Background: a metal-coloured breastplate for a toy robot's curved chest. Coordinates are (from the midline, height above the floor) in mm; both halves are alike.

- The chest's crown is about 27 ahead of the body's seam at height 142, 28.8 from 152 to 162, and about 23 at 174. Half width is 37.3.
- Two holes of 3.1 in the chest at (23, 151.5) locate the plate.
- Five ornamental studs come through at height 162.6 and end 0.5 above the chest: 8.0 across in the middle, 6.6 at 15.6 and 7.4 at 25.7.
- Raised neighbours bound it. Below: (17.2, 157.1), (18.6, 153.6), (13.3, 146.3), (21, 141.9), (24.2, 145), (28.3, 144.4), (32.9, 150.6), (35.6, 156). Above: (36, 174.7), (27, 174.2), (21, 176), (17.3, 172.4), (12, 174.2), (6.3, 173.8), (3.8, 170.8).
- A child's nails should find little edge to lift.
- Yearly need: 100,000.

The plate is a thin skin on a curved body, so its back follows the chest with a 0.06 mm gap for solvent cement, and its face stands 1.3 above the chest. It is moulded in ABS, which cements well. It is then masked and sprayed silver, so that the cement meets bare plastic.

The outline keeps a few tenths of a millimetre from the raised neighbours. They stand 0.9 or more above the chest, so a fingernail finds at most 0.4 of edge beside them. The two outer ends have no such neighbour: there a plain end would leave the full edge, 1.3 or more, open over some 20 of height, which is at least 0.9 too much. Each end is therefore bevelled over about its last 2 mm, so that its rim stands only some 0.4 above the chest. The 2.4 high panel beside it leaves the bevel its room: its upper outer corner lies at (32.4, 170.5), since a corner 1.4 further out would run into the bevel near height 168.

Two 3.0 mm pegs enter the 3.1 holes and place the plate while the cement sets. The stud holes must therefore not compete with them. They are 8.2, 7.2 and 8.0 mm, which leaves 0.2 on the diameter of the middle stud and 0.6 on that of the others.

Bevelled panels, 2.4 high, surround the outermost openings. Shallow creases 0.3 deep complete the pattern. The mould parts along the curve of the chest.

The model, in CadQuery:

```python
"""Chest plate, drawn lying on its back: x from the midline, y the height above the floor, z forward from the body's seam."""

import math
import cadquery as cq

DRAFT = 1.5  # outer faces, degrees
RIB_DRAFT = 0.6  # ribs, bosses and bores
GLUE = 0.06  # gap for solvent cement


def slope(degrees):
    return math.tan(math.radians(degrees))


def flipped(points):
    return [(-x, y) for x, y in reversed(points)]


def both(points):
    """A symmetric outline from its right half."""
    return list(points) + [p for p in flipped(points) if p[0]]


def pair(points):
    return [points, flipped(points)]


def inset(points, by):
    """The polygon, anticlockwise, with every side moved inward."""
    if sum(a[0] * b[1] - a[1] * b[0] for a, b in zip(points, points[1:] + points[:1])) < 0:
        points = points[::-1]
    out = []
    for a, b, c in zip(points[-1:] + points, points, points[1:] + points[:1]):
        u = (cq.Vector(b) - cq.Vector(a)).normalized()
        v = (cq.Vector(c) - cq.Vector(b)).normalized()
        shift = cq.Vector(-u.y - v.y, u.x + v.x) * (by / (1 + u.dot(v)))
        out.append((b[0] + shift.x, b[1] + shift.y))
    return out


def outline(points, by, height, corner):
    """A closed wire, inset, at height(x, y). Its corners are blended over that length; a negative length draws it as one curve."""
    plain, spots = inset(points, 0), [cq.Vector(x, y, height(x, y)) for x, y in inset(points, by)]
    if not corner:
        return cq.Wire.makePolygon(spots, close=True)
    sides = [math.dist(a, b) for a, b in zip(plain, plain[1:] + plain[:1])]
    share, edges, knots, run = [min(abs(corner) / side, 0.5) for side in sides], [], [], [0]
    for k, here in enumerate(spots):
        before, after = spots[k - 1], spots[(k + 1) % len(spots)]
        edges.append(cq.Edge.makeBezier([here + (before - here) * share[k - 1], here, here + (after - here) * share[k]]))
        stretches = [(edges[-1], 0.9 * (share[k - 1] * sides[k - 1] + share[k] * sides[k]), 2)]
        if share[k] < 0.45 or corner > 0 and share[k] < 0.5:
            edges.append(cq.Edge.makeLine(here + (after - here) * share[k], after + (here - after) * share[k]))
            long = sides[k] * (1 - 2 * share[k])
            stretches.append((edges[-1], long, min(math.ceil(long / abs(corner) / 1.5), 6)))
        for edge, long, count in stretches:
            knots += [edge.positionAt(i / count) for i in range(count)]
            run += [run[-1] + long * (i + 1) / count for i in range(count)]
    return cq.Wire.assembleEdges(edges if corner > 0 else [cq.Edge.makeSpline(knots, periodic=True, parameters=run)])


def prism(points, z0, z1, draft=DRAFT, corner=0):
    """The outline at z0, narrowing toward z1."""
    levels = [(z0, 0), (z1, abs(z1 - z0) * slope(draft))]
    return cq.Solid.makeLoft([outline(points, by, lambda x, y: z, corner) for z, by in levels], True)


def arch(u0, u1, high, power, lean):
    """Half a cross-section from u1 over the crown to u0: power 2 is an ellipse, 6 nearly square."""
    mid, wide = (u0 + u1) / 2, (u1 - u0) / 2
    lean = min(lean * high, 0.5 * wide)
    turns = [k * math.pi / 240 for k in range(241)]
    rise = [math.sin(t) ** (2 / power) if 0 < k < 240 else 0 for k, t in enumerate(turns)]
    fine = [complex(mid + (wide - lean * r) * math.copysign(abs(math.cos(t)) ** (2 / power), math.cos(t)), high * r) for t, r in zip(turns, rise)]
    run = [0]
    for a, b in zip(fine, fine[1:]):
        run.append(run[-1] + abs(b - a))
    points = [fine[0]]
    for k in range(1, 12):
        s = run[-1] * k / 12
        i = sum(r <= s for r in run) - 1
        points.append(fine[i] + (fine[i + 1] - fine[i]) * (s - run[i]) / (run[i + 1] - run[i]))
    points.append(fine[-1])
    ways = [cq.Vector(-lean, 0, way * high).normalized() * (run[-1] / 12) for way in (1, -1)]
    crown = cq.Edge.makeSpline([cq.Vector(p.real, 0, p.imag) for p in points], tangents=ways, parameters=list(range(13)), scale=False)
    return cq.Wire.assembleEdges([crown, cq.Edge.makeLine(cq.Vector(u0, 0, 0), cq.Vector(u1, 0, 0))])


def even(rows, step):
    """Rows at even steps, on curves through the given ones that never overshoot."""
    steps = [math.hypot(b[0] - a[0], max(abs(v - u) for u, v in zip(a[1:4], b[1:4]))) for a, b in zip(rows, rows[1:])]
    rates = [[(v - u) / h for u, v in zip(a, b)] for a, b, h in zip(rows, rows[1:], steps)]
    slopes = [rates[0], *([2 * p * q / (p + q) if p * q > 0 else 0 for p, q in zip(a, b)] for a, b in zip(rates, rates[1:])), rates[-1]]
    out, count = [], max(round(sum(steps) / step), 14)
    for i in range(count):
        s, k = i * sum(steps) / (count - 1), 0
        while k < len(steps) - 1 and s > steps[k]:
            s, k = s - steps[k], k + 1
        t, h = s / steps[k], steps[k]
        out.append(tuple((1 + 2 * t) * (1 - t) ** 2 * a + t * (1 - t) ** 2 * h * p + t * t * (3 - 2 * t) * b + t * t * (t - 1) * h * q
                         for a, b, p, q in zip(rows[k], rows[k + 1], slopes[k], slopes[k + 1])))
    return out


class Skin:
    """The sculpted outside of one half shell, lofted along y.

    rows: (y, x0, x1, height from the parting, fullness).
    start, end: (depth, fullness in plan, fullness in height) of a round end.
    """

    def __init__(self, rows, start, end, step=3.5):
        self.rows, self.start, self.end, self.step = rows, start, end, step

    def laid(self, wall):
        given, last = self.rows, len(self.rows) - 1

        def lean(k, i):
            p, q = given[max(k - 1, 0)], given[min(k + 1, last)]
            return math.hypot(1, (q[i] - p[i]) / (q[0] - p[0]))

        rows = [(y, a + wall * lean(k, 1), b - wall * lean(k, 2), h - wall * lean(k, 3), n) for k, (y, a, b, h, n) in enumerate(given)]
        for way, (depth, plan, crown) in ((1, self.start), (-1, self.end)):
            (y, a, b, h, n), *rest = rows[::way]
            spots = [(1 - f ** crown) ** (1 / crown) for f in (0.08, 0.16, 0.25, 0.35, 0.45, 0.55, 0.65, 0.75, 0.84, 0.91, 0.96, 0.99, 1)]
            spots = [t for t in spots if t < 0.9985]
            wide = [(b - a) / 2 * (1 - t ** plan) ** (1 / plan) for t in spots]
            tip = [(y + way * (depth - (depth - wall) * t), (a + b) / 2 - w, (a + b) / 2 + w, h * (1 - t ** crown) ** (1 / crown), n) for t, w in zip(spots, wide)]
            rows = (tip + rest)[::way]
        return even(rows, self.step)

    def solid(self, wall=0):
        """The body with its surface moved inward by wall; it runs a little past the parting."""
        rows, wires = self.laid(wall), []
        past = 1.2 + wall / 5 + self.step / 25
        for k, (y, a, b, h, n) in enumerate(rows):
            p, q = rows[max(k - 1, 0)], rows[min(k + 1, len(rows) - 1)]
            steep = min(math.hypot(1, max(abs(q[1] - p[1]), abs(q[2] - p[2])) / max(q[0] - p[0], 1e-3)), 4)
            wires.append(arch(a, b, h + past, n, slope(DRAFT) * steep).translate(cq.Vector(0, y, -past)))
        return cq.Solid.makeLoft(wires)

    def height(self, x, y, wall=0):
        """z of the surface over a point."""
        rows = self.laid(wall)
        k = min(max(sum(r[0] <= y for r in rows), 1), len(rows) - 1)
        t = min(max((y - rows[k - 1][0]) / (rows[k][0] - rows[k - 1][0]), 0), 1)
        _, a, b, h, n = (u + (v - u) * t for u, v in zip(rows[k - 1], rows[k]))
        return h * max(1 - abs((2 * x - a - b) / (b - a)) ** n, 0) ** (1 / n)

    def stamp(self, points, high, bevel, corner):
        """A prism through the surface, up to high above it, that narrows outward by bevel."""
        cx, cy = (sum(p[i] for p in points) / len(points) for i in (0, 1))
        spots = [(x, y) for a, b in zip(points, points[1:] + points[:1]) for x, y in (a, ((a[0] + b[0]) / 2, (a[1] + b[1]) / 2))] + [(cx, cy)]
        rises = [(x - cx, y - cy, self.height(x, y) - self.height(cx, cy)) for x, y in spots]
        xx, xy, yy, xz, yz = (sum(r[i] * r[j] for r in rises) for i, j in ((0, 0), (0, 1), (1, 1), (0, 2), (1, 2)))
        gx, gy = (xz * yy - yz * xy) / (xx * yy - xy * xy), (yz * xx - xz * xy) / (xx * yy - xy * xy)

        def plane(x, y):
            return gx * (x - cx) + gy * (y - cy)

        spots += inset(points, -bevel / 2)
        under = min(self.height(x, y) - plane(x, y) for x, y in spots) - 0.7
        over = max(self.height(x, y, -high) - plane(x, y) for x, y in spots) + 0.7
        return cq.Solid.makeLoft([outline(points, by, lambda x, y: plane(x, y) + z, -corner) for z, by in ((under, -bevel / 2), (over, bevel / 2))], True)

    def pads(self, outlines, rise, bevel, corner):
        """Panels that stand proud of the surface."""
        return self.solid(-rise).intersect(*[self.stamp(p, rise, bevel, corner) for p in outlines])

    def dents(self, outlines, depth, on=0):
        """Cutters for recesses in the surface, or in a panel of height on."""
        return cq.Compound.makeCompound([prism(p, -2, 45, -RIB_DRAFT) for p in outlines]).cut(self.solid(round(depth - on, 2)))


TORSO_TOP = 181
CHEST_HALF = 37.3
TORSO_ROWS = [(88, 28, 17.5, 2.6), (100, 30, 20, 2.7), (106, 30.2, 20.6, 2.7), (112, 29.6, 20.6, 2.7), (120, 28.2, 21.2, 2.8), (130, 32, 24, 2.8),
              (141, 36.7, 27.3, 3), (152, CHEST_HALF, 28.8, 3.3), (TORSO_TOP, CHEST_HALF, 28.8, 3.4)]
LENSES = [(0, 8), (15.6, 7), (-15.6, 7), (25.7, 7.8), (-25.7, 7.8)]  # x, diameter
LENS_HEIGHT = 162.6
PLATE = both([(0, 157.3), (17.4, 157.3), (18.9, 153.6), (13.5, 146.7), (21.3, 142.2), (24, 145.6), (28, 145), (32.5, 151), (35.6, 160), (35.6, 174.3), (27, 173.8), (21, 175.6), (17.5, 171.8),
              (12, 173.8), (6.5, 173.4), (4, 170.4), (0, 170.4)])
CREASES = pair([(15.9, 165), (16.5, 165), (17.8, 173), (17.2, 173)]) + pair([(6, 156.6), (14, 160.7), (14, 161.4), (6, 157.3)])
PLATE_PEGS = [(-23, 151.5), (23, 151.5)]
EYE = [(20.4, 158.5), (25.5, 156), (31.5, 160), (32.4, 170.5), (27, 169.3), (20.4, 166)]
BEVEL = both([(35, 120), (35.4, 170.4), (28.1, 185.1)])  # at z = 9; its sides lean inward and bevel the outer ends, down to a rim 0.4 above the chest

skin = Skin([(y, -w, w, front, n) for y, w, front, n in TORSO_ROWS], (7, 2.5, 2.5), (19, 14, 2.1), 4)

# the top edge leans 31 degrees from z, toward square with the chest
plan = [cq.Wire.makePolygon([cq.Vector(x, y + (y > 170) * 0.6 * (z - skin.height(x, y, -1.3)), z) for x, y in PLATE], close=True) for z in (10, 33)]

# the outer ends lean 30 degrees from z
ends = (
    cq.Workplane("XZ", origin=(0, 140, 0))
    .polyline([(24.8, 6), (39.8, 6), (39.8, 32)])
    .close()
    .extrude(-45)
)

plate = (
    cq.Workplane(obj=skin.solid(-1.3))
    .intersect(prism(BEVEL, 9, 33, 11, 7), clean=False)
    .intersect(cq.Solid.makeLoft(plan, True), clean=False)
    .union(skin.pads(pair(EYE), 2.4, bevel=1.6, corner=3.5), clean=False)
    .cut(skin.solid(-GLUE), clean=False)
    .cut(ends, clean=False)
    .cut(ends.mirror("YZ"), clean=False)
    .cut(skin.dents(CREASES, 0.3, on=1.3), clean=False)
)
for x, y in PLATE_PEGS:
    peg = cq.Workplane(origin=(x, y, skin.height(x, y) - 2.2)).circle(3 / 2).extrude(2.2 + 0.75)
    plate = plate.union(peg, clean=False)
for x, d in LENSES:
    bore = cq.Workplane(origin=(x, LENS_HEIGHT, 12)).circle((d + 0.2) / 2).extrude(28)
    plate = plate.cut(bore, clean=False)

result = plate
```
